- Closes a servo motor's rear; carries its bearing, encoder, cover and power connector.
- Datum: face on the stator, z backward, y up, angles from +x seen from behind.
- Stator: octagon 173 across flats; spigot 161.96 × 2. Four M6 bolts at radius 86, from 22.5°, enter 16. A 5 mm pin at 247.5° enters 7.5. Liquid sealant fills the joint.
- Winding: insulator 158.4 across to z 4; end turns 147 across to z 15, their links to z 21; slack leads loop to about z 32.
- Steel bearing bush: 58.09 (0/+0.019) × 19, z 11.4 to 30.4. A spring pushes backward behind the bearing with 145 N.
- Encoder, at z 44: spigot 57.97 × 6, four M4 on a 74 circle from 45°. A 20 mm shaft passes through.
- Cover, at z 44: bore 128.4, 123 × 3 O-ring, four M4 at radius 86 from 67.5°.
- Connector: seat at y 104.5, z 23; four M3 at 31.8 pitch; body 30 across.
- M8 lifting eye on top at x 50; M4 earth screw inside; 6 mm lead grommet at x −51.
- 790 N radial, 100 °C, IP65.
- 10,000 yearly.

Thick bosses beside walls of about 5 mm suit A356 poured in a gravity die. The die parts at z 25, and the outside drafts 1.1° both ways, so it meets the stator at 173 mm.

The 162 register and the bush's 58 seat are bored in one chucking. The bush's bore is finished on the lathe after the bush is shrunk in and cold; the housing must then run true by its register, for this last cut sets the bearing true to the stator. A 3 mm web behind the bush backs the spring, and eight ribs tie the hub to the wall.

The encoder's bore is 7 deep for its 6 mm spigot. Bosses 10 high inside the 5 mm end wall give its M4 threads 9.5 mm and keep their holes blind. A ring 128 outside and 7 high centres the cover and holds the O-ring's groove.

A 42 mm square base rises to the connector, with a way of about 32 mm for the leads. The lifting lug and two feet end flush with a 174 mm square, so the motor stands level on a bench.

CAD program (build123d, mm):

```python
"""Rear housing."""

from functools import cache
from math import cos, radians, sin, tan
from build123d import *

FLANGE = 174
BODY_CORNER_R = 3
FRONT_L = 41
STACK_L = 110
REAR_L = 44
STACK_END = FRONT_L + STACK_L
STOCK = 1.2  # on the machined faces of this gravity die casting
LEAD_IN = 0.5
EDGE_BREAK = 0.4  # on the cut edges that a hand meets
INNER_DRAFT = 1.5
CAST_FILLET = 1.5
ROOM = 164  # across the flats inside
END_WALL = 5
RIB_T, RIB_FILLET = 4, 1.2
CORNER_R = 86  # tie bolts, spring pins and cover screws stand in the corners of the octagon
TIE_ANGLE, DOWEL_ANGLE = 22.5, 67.5
REAR_DOWEL_ANGLE = DOWEL_ANGLE + 180
CORNER_BOSS_D = 13
EYE_BOSS_ARC = 12  # degrees by which the corner boss beside a lifting lug runs on under its thread
REGISTER_D, REGISTER_DEPTH = 162, 2.5  # centres the stator; bored in one chucking with the seat of the bearing's bush
TIE_D = 6
DOWEL_D = 5
DOWEL_DEPTH = 8
LUG_X = 50
LUG_R = 10
LUG_ROOT = 30
LUG_H = 30
LUG_BLEND = 4
SLIDE_DRAFT = 2
TIE_THREAD = (TIE_D, 1, 18, 21)
EYE_THREAD = (8, 1.25, 15.5, 17.5)  # DIN 580 eye bolt, which goes in up to its collar
RECEPTACLE_THREAD = (3, 0.5, 10, 12)
M4_THREAD = (4, 0.7, 9.5, 11.5)
EYE_SINK_D = 9.5
DRILL_POINT = 0.3  # height of a 118 degree point over its diameter
REAR_BEARING = (25, 52, 15, 33.6)  # 6205
REAR_BEARING_Z = 164
WAVE_H = 2.4
PARTING_Z = 25
REAR_DRAFT = 1.1
BASE_W, BASE_SWELL, BASE_TOP, BASE_CORNER_R, BASE_Z, BASE_BORE = 42, 0.4, 104.5, 4.5, 23, 32
BUSH_OD = 58
BUSH_L = 19
BUSH_END = REAR_BEARING_Z + REAR_BEARING[2] + WAVE_H - STACK_END
REAR_HUB_D, REAR_HUB_HOLE, WEB_T, REAR_RIB_H = 67, 32, 3, 6
ENCODER_SEAT_D, ENCODER_CIRCLE, ENCODER_ANGLE = 58, 74, 45
INNER_BOSS_D, INNER_BOSS_H = 10, 10
RING_OD, RING_ID, RING_H = 128, 118, 7  # locates the cover
COVER_O_RING = (123, 3, 123.4, 4.15, 3.4)  # bore, cord, groove's diameter and width, height of its middle
EARTH_X, GROMMET_X, GROMMET_HOLE = 51, -51, 6
RECEPTACLE_PITCH = 31.8
SPIGOT_L = 6


def polar(r, angle):
    return r * cos(radians(angle)), r * sin(radians(angle))


def slope(length, angle):
    return length * tan(radians(angle))


def section(*points):
    """A half section through the axis, from (radius, z) corners; a third number rounds its corner."""
    with BuildSketch(Plane.XZ) as sketch:
        Polygon(*[point[:2] for point in points], align=None)
        for r, z, *rounding in points:
            if rounding:
                fillet(sketch.vertices().sort_by_distance((r, z))[0], *rounding)
    return sketch.sketch


def octagon(flats, z=0, corner=BODY_CORNER_R):
    with BuildSketch(Plane.XY.offset(z)) as sketch:
        RegularPolygon(flats / 2, 8, major_radius=False, rotation=TIE_ANGLE)
        fillet(sketch.vertices(), corner)
    return sketch.sketch


def level(y):
    """A level plane at height y that faces up: its x is the piece's z, its y the piece's x."""
    return Plane((0, y, 0), x_dir=(0, 0, 1), z_dir=(0, 1, 0))


def drafted_pin(d, length, draft=INNER_DRAFT, tip=0):
    """A boss or core pin that narrows from d at z = 0 along +z, with a radius at its tip."""
    with BuildPart() as pin:
        Cone(d / 2, d / 2 - slope(length, draft), length, align=(Align.CENTER, Align.CENTER, Align.MIN))
        if tip:
            fillet(pin.edges().sort_by(Axis.Z)[-1], tip)
    return pin.part


def tapped_hole(d, pitch, depth, drilled, sink=0):
    """A blind tapped hole that enters at z = 0 and runs along +z, countersunk to the diameter sink."""
    core = round(d - pitch + 0.001, 1) if d > 2.5 else d - pitch
    mouth = [(sink / 2, 0), (d / 2, (sink - d) / 2)] if sink else [(d / 2, 0)]
    with BuildPart() as hole:
        revolve(section((0, 0), *mouth, (d / 2, depth), (core / 2, depth), (core / 2, drilled), (0, drilled + DRILL_POINT * core)))
    return hole.part


def dowel_hole():
    """Reamed to the spring pin's depth, and drilled a little further."""
    return tapped_hole(DOWEL_D, 0.2, DOWEL_DEPTH, DOWEL_DEPTH + 2)


DOWN = (180, 0, 0)  # turns +z to -z
INWARD = (90, 0, 0)  # turns +z to -y


def housing_room(depth):
    """The room for the end turns, from the mouth at z = 0, with a boss in each corner; the one at the upper right lifting lug is wider."""
    bosses = REGISTER_D / 2 - STOCK + CORNER_BOSS_D / 2
    with BuildPart() as room:
        with BuildSketch() as mouth:
            RegularPolygon(ROOM / 2, 8, major_radius=False, rotation=TIE_ANGLE)
            with PolarLocations(bosses, 7, DOWEL_ANGLE + 45, 315):
                Circle(CORNER_BOSS_D / 2, mode=Mode.SUBTRACT)
            SlotArc(CenterArc((0, 0), bosses, DOWEL_ANGLE - EYE_BOSS_ARC, EYE_BOSS_ARC, mode=Mode.PRIVATE), CORNER_BOSS_D, mode=Mode.SUBTRACT)
            fillet(mouth.vertices(), 4)
        extrude(amount=depth, taper=INNER_DRAFT)
        fillet(room.faces().sort_by(Axis.Z)[-1].edges(), CAST_FILLET)
    return room.part


def ribs(start, height, angle=0):
    """Eight ribs from the hub into the wall, standing on z = 0."""
    end = ROOM / 2 + 1
    with BuildPart() as star:
        with BuildSketch():
            with PolarLocations((start + end) / 2, 8, angle):
                Rectangle(end - start, RIB_T + 2 * slope(height, 2.5))
        extrude(amount=height, taper=2.5)
    return star.part


def lug(z):
    """A round-ended lug about z that stands through the upper right facet; the top flat trims it."""
    with BuildPart() as part:
        with BuildSketch(level(FLANGE / 2 - LUG_H)):
            with Locations((z, LUG_X / 2)):
                SlotCenterToCenter(LUG_X, 2 * (LUG_R + slope(LUG_H, SLIDE_DRAFT)), rotation=90)
        extrude(amount=2 * LUG_H, taper=SLIDE_DRAFT)
    return part.part


def blended_lug(z):
    """The lug with its blend into a patch of the facet."""
    facet = Plane(Pos(0, 0, z) * Rot(0, 0, 45) * Pos(FLANGE / 2 - 0.4, 0, 0) * Rot(0, 90, 0))
    with BuildPart() as part:
        add(lug(z))
        with BuildSketch(facet):
            Rectangle(2 * (LUG_R + LUG_BLEND + 2), FLANGE)
        extrude(amount=-2 * LUG_H)
        fillet([e for e in part.edges(Select.NEW) if abs(facet.to_local_coords(e.center()).Z) < 0.01 and e.center().X > 10], LUG_BLEND)
        with Locations((LUG_ROOT, FLANGE / 2 - LUG_H - LUG_BLEND, z)):
            Box(2 * LUG_H, 2 * LUG_H, 2 * LUG_H, align=(Align.MIN, Align.MIN, Align.CENTER), mode=Mode.INTERSECT)
    return part.part


def register(face, way):
    """The section that is turned off a housing's joint face; way is the direction into the housing."""
    r = REGISTER_D / 2
    return section((r - 5, face - 2 * way), (FLANGE, face - 2 * way), (FLANGE, face), (r + LEAD_IN, face), (r, face + way * LEAD_IN), (r, face + way * REGISTER_DEPTH), (r - 5, face + way * REGISTER_DEPTH))


def connector_base():
    """Square, and a little wider at the parting than at its ends."""
    front, back, half = BASE_Z - BASE_W / 2, BASE_Z + BASE_W / 2, BASE_W / 2
    with BuildPart() as part:
        with BuildSketch(level(ROOM / 2)) as plan:
            Polygon((front, -half), (PARTING_Z, -half - BASE_SWELL), (back, -half), (back, half), (PARTING_Z, half + BASE_SWELL), (front, half), align=None)
            fillet([v for v in plan.vertices() if abs(v.X - PARTING_Z) > 1], BASE_CORNER_R)
        extrude(amount=BASE_TOP + STOCK - ROOM / 2)
    return part.part


def base_core():
    """The way for the leads, from the top of the connector base into the room."""
    with BuildPart() as core:
        with Locations(Location((0, BASE_TOP + STOCK, BASE_Z), INWARD)):
            add(drafted_pin(BASE_BORE + 0.6, BASE_TOP - ROOM / 2 + 3, 2))
    return core.part


@cache
def rear_casting():
    floor, back, hub_start = REAR_L - END_WALL, REAR_L + STOCK, BUSH_END - BUSH_L
    with BuildPart() as part:
        extrude(octagon(FLANGE, PARTING_Z), amount=-PARTING_Z - STOCK, taper=REAR_DRAFT)
        extrude(octagon(FLANGE, PARTING_Z), amount=back - PARTING_Z, taper=REAR_DRAFT)
        # lifting lug and two feet, flush with the flats
        eye = blended_lug(PARTING_Z)
        add([eye, eye.rotate(Axis.Z, 180), mirror(eye, Plane.XZ, mode=Mode.PRIVATE)])
        with BuildPart(mode=Mode.INTERSECT):
            for length in (-PARTING_Z - STOCK, back - PARTING_Z):
                with BuildSketch(Plane.XY.offset(PARTING_Z)):
                    Rectangle(FLANGE, FLANGE)
                extrude(amount=length, taper=REAR_DRAFT)
        add(connector_base())
        root = [e for e in part.edges(Select.NEW) if e.center().Y > FLANGE / 2 - 1]
        fillet(root, 0.9)
        # room, bearing hub, ribs, screw bosses and locating ring
        with Locations((0, 0, -STOCK)):
            add(housing_room(floor + STOCK), mode=Mode.SUBTRACT)
        hub = REAR_HUB_D / 2
        revolve(section((0, hub_start - STOCK), (hub, hub_start - STOCK), (hub + 0.7, floor - 1.5), (hub + 2.2, floor), (hub + 2.2, floor + 1), (0, floor + 1)))
        with Locations(Location((0, 0, floor + 1), DOWN)):
            add(ribs(hub - 2, REAR_RIB_H + 1, TIE_ANGLE))
            fillet(part.edges(Select.NEW), RIB_FILLET)
            with PolarLocations(ENCODER_CIRCLE / 2, 4, ENCODER_ANGLE):
                add(drafted_pin(INNER_BOSS_D, INNER_BOSS_H + 1, 3, tip=1))
            with Locations((EARTH_X, 0)):
                add(drafted_pin(INNER_BOSS_D + 1, INNER_BOSS_H + 1, 3))
            fillet(part.edges(Select.NEW), CAST_FILLET)
        ring_in, ring_out = RING_ID / 2 - STOCK, RING_OD / 2 + STOCK
        revolve(section((ring_in - 3, REAR_L), (ring_out + 3, REAR_L), (ring_out + 3, back), (ring_out + 0.2, back, CAST_FILLET), (ring_out - 0.2, back + RING_H), (ring_in + 0.2, back + RING_H), (ring_in - 0.3, back, CAST_FILLET), (ring_in - 3, back)))
        bush, seat, hole, web = BUSH_OD / 2 - STOCK, ENCODER_SEAT_D / 2 - STOCK, REAR_HUB_HOLE / 2 - STOCK, BUSH_END + WEB_T
        core = section((0, hub_start - STOCK), (bush, hub_start - STOCK), (bush - 0.8, BUSH_END - STOCK, CAST_FILLET), (hole, BUSH_END - STOCK), (hole - 0.3, web), (seat - 0.6, web, CAST_FILLET), (seat, back), (0, back))
        revolve(core, mode=Mode.SUBTRACT)
        add(base_core(), mode=Mode.SUBTRACT)
    return part.part


hub_start, bush, seat, ring = BUSH_END - BUSH_L, BUSH_OD / 2, ENCODER_SEAT_D / 2, RING_OD / 2
_, _, groove_d, groove_w, groove_z = COVER_O_RING
top, low, high = REAR_L + RING_H, REAR_L + groove_z - groove_w / 2, REAR_L + groove_z + groove_w / 2
with BuildPart() as part:
    add(rear_casting())
    revolve(register(0, 1), mode=Mode.SUBTRACT)
    revolve(section((0, hub_start - 2), (bush + 7, hub_start - 2), (bush + 7, hub_start), (bush + LEAD_IN, hub_start), (bush, hub_start + LEAD_IN), (bush, BUSH_END), (0, BUSH_END)), mode=Mode.SUBTRACT)
    Hole(REAR_HUB_HOLE / 2)
    turned = section(
        (0, top + 2), (FLANGE, top + 2), (FLANGE, REAR_L), (ring, REAR_L), (ring, low), (groove_d / 2, low), (groove_d / 2, high), (ring, high),
        (ring, top - LEAD_IN), (ring - LEAD_IN, top), (RING_ID / 2, top), (RING_ID / 2, REAR_L), (seat + LEAD_IN, REAR_L), (seat, REAR_L - 1.2), (seat, REAR_L - SPIGOT_L - 1), (0, REAR_L - SPIGOT_L - 1))
    revolve(turned, mode=Mode.SUBTRACT)
    with BuildSketch(level(BASE_TOP)):
        with Locations((BASE_Z, 0)):
            Rectangle(BASE_W + 2, BASE_W + 2)
    extrude(amount=2, mode=Mode.SUBTRACT)
    chamfer(part.faces().sort_by(Axis.Y)[-1].outer_wire().edges(), EDGE_BREAK)
    with Locations(Location((0, BASE_TOP, BASE_Z), INWARD)), GridLocations(RECEPTACLE_PITCH, RECEPTACLE_PITCH, 2, 2):
        add(tapped_hole(*RECEPTACLE_THREAD), mode=Mode.SUBTRACT)
    with Locations(Location((LUG_X, FLANGE / 2, PARTING_Z), INWARD)):
        add(tapped_hole(*EYE_THREAD, EYE_SINK_D), mode=Mode.SUBTRACT)
    with PolarLocations(CORNER_R, 4, TIE_ANGLE):
        add(tapped_hole(*TIE_THREAD), mode=Mode.SUBTRACT)
    with Locations(polar(CORNER_R, REAR_DOWEL_ANGLE)):
        add(dowel_hole(), mode=Mode.SUBTRACT)
    with Locations((EARTH_X, 0, REAR_L - END_WALL - INNER_BOSS_H)):
        add(tapped_hole(*M4_THREAD), mode=Mode.SUBTRACT)
    with Locations(Location((0, 0, REAR_L), DOWN)):
        with PolarLocations(ENCODER_CIRCLE / 2, 4, ENCODER_ANGLE):
            add(tapped_hole(*M4_THREAD), mode=Mode.SUBTRACT)
        with PolarLocations(CORNER_R, 4, -DOWEL_ANGLE):
            add(tapped_hole(*M4_THREAD), mode=Mode.SUBTRACT)
        with Locations((GROMMET_X, 0)):
            Hole(GROMMET_HOLE / 2, END_WALL + 1)

result = part.part
```
